The turning shell of a motor built into a robot's drive wheel. Positions run along the axle from the tyre's middle, outward positive.

- Tyre: 44 mm wide, bore 140, bonded on; it must not creep inward.
- Magnet ring, with its own steel back: 124 outside, from −19 to +6, bonded in from the inner end.
- Ball bearing 35 × 10 mm, from +9 to +19. Its outer ring turns with this part; it also goes in from the inner end.
- Cover: closes the inner end at −24 with a 2 mm long, 124 mm spigot and six M3 screws on a 132 mm circle.
- Stator: stands still inside the magnets; its winding, 102 mm across, reaches +8.
- A castor swings past at +25.
- Loads: 220 N radial, 110 N sideways at the tread, 10 N m peak torque.
- 200 a year, indoors.

Tyre, magnets, bearing and cover must all run true to one axis, which points to turning. The magnets bring their own steel, so the drum can be aluminium 6061-T6.

The bore for the magnets is 124 mm and ends at +6 in a shoulder 3 mm wide, which sets the ring's place. It also takes the cover's spigot. The wall under the tyre is 8 mm thick, and the M3 threads, 8 mm deep, keep 2.5 mm of metal on either side.

The bearing's outer ring turns with the load passing round it, so its seat is a press fit at 34.98 mm. Aluminium grows more than steel when the motor warms, here by 0.4 µm per kelvin, and 50 K takes up all of the 0.02 mm press. Retaining compound in the seat therefore keeps the ring from creeping. A 2 mm lip with a 31 mm opening stops it on the outside. The end wall is 12 mm thick and holds the seat's whole length. Its inner face, at +9, clears the stator's winding by 1 mm.

At the inner end a flange, 146 mm across and 2 mm thick, stops the tyre. The drum ends at +21, which leaves 4 mm to the castor.

CAD program (build123d, mm):

```python
"""Hub drum."""

import math
from build123d import *

TAP_DRILL = {3: 2.5, 4: 3.3, 5: 4.2, 6: 5, 8: 6.8}
DRUM_D, DRUM_IN, DRUM_OUT, DRUM_FLANGE, DRUM_FLANGE_T = 140, -24, 21, 146, 2
MAGNET_D = 124
MAGNET_OUT = 6
BEARING_D = 35
BEARING_W = 10
BEARING_LIP = 31
OUTER_BEARING = 9
COVER_PCD = 132
COVER_SCREWS = 6
COVER_THREAD = 8
UP, DOWN = (Align.CENTER, Align.CENTER, Align.MIN), (Align.CENTER, Align.CENTER, Align.MAX)
CUT = Mode.SUBTRACT


def ring(diameter, count, start=0):
    return [(diameter / 2 * math.cos(a), diameter / 2 * math.sin(a)) for a in (math.radians(start + 360 * k / count) for k in range(count))]


def rod(d, z0, z1, mode=Mode.ADD):
    with Locations((0, 0, z0)):
        Cylinder(d / 2, z1 - z0, align=UP, mode=mode)


def tapped(d, depth):
    """A blind thread down from the present locations, with its drilled run-out."""
    run = depth + 0.6 * d
    rod(d, -depth, 0, CUT)
    rod(TAP_DRILL[d], -run, 0, CUT)
    with Locations((0, 0, -run)):
        Cone(0, TAP_DRILL[d] / 2, 0.3 * TAP_DRILL[d], align=DOWN, mode=CUT)


def turned(*profile):
    """Revolves a half section of (diameter, z) corners."""
    with BuildSketch(Plane.XZ) as half:
        Polygon(*[(d / 2, z) for d, z in profile], align=None)
    revolve(half.sketch, Axis.Z)


EDGE = 0.5
HOUSING_D = BEARING_D - 0.02
AXLE_TIP = OUTER_BEARING + BEARING_W
DRUM_STEP = DRUM_IN + DRUM_FLANGE_T
DRUM_OUTSIDE = [(DRUM_FLANGE - 2 * EDGE, DRUM_IN), (DRUM_FLANGE, DRUM_IN + EDGE), (DRUM_FLANGE, DRUM_STEP - EDGE), (DRUM_FLANGE - 2 * EDGE, DRUM_STEP),
                (DRUM_D, DRUM_STEP), (DRUM_D, DRUM_OUT - 1), (DRUM_D - 2, DRUM_OUT)]
DRUM_MOUTH = [(BEARING_LIP + 2 * EDGE, DRUM_OUT), (BEARING_LIP, DRUM_OUT - EDGE)]
DRUM_INSIDE = [(MAGNET_D + 2 * EDGE, DRUM_IN), (MAGNET_D, DRUM_IN + EDGE), (MAGNET_D, MAGNET_OUT), (MAGNET_D - 6, MAGNET_OUT), (MAGNET_D - 6, OUTER_BEARING),
               (BEARING_D + 2 * EDGE, OUTER_BEARING), (HOUSING_D, OUTER_BEARING + EDGE), (HOUSING_D, AXLE_TIP), (BEARING_LIP, AXLE_TIP)]

with BuildPart() as drum:
    turned(*DRUM_OUTSIDE, *DRUM_MOUTH, *DRUM_INSIDE[::-1])
    with Locations(*[Pos(x, y, DRUM_IN) * Rot(180, 0, 0) for x, y in ring(COVER_PCD, COVER_SCREWS)]):
        tapped(3, COVER_THREAD)

result = drum.part
```
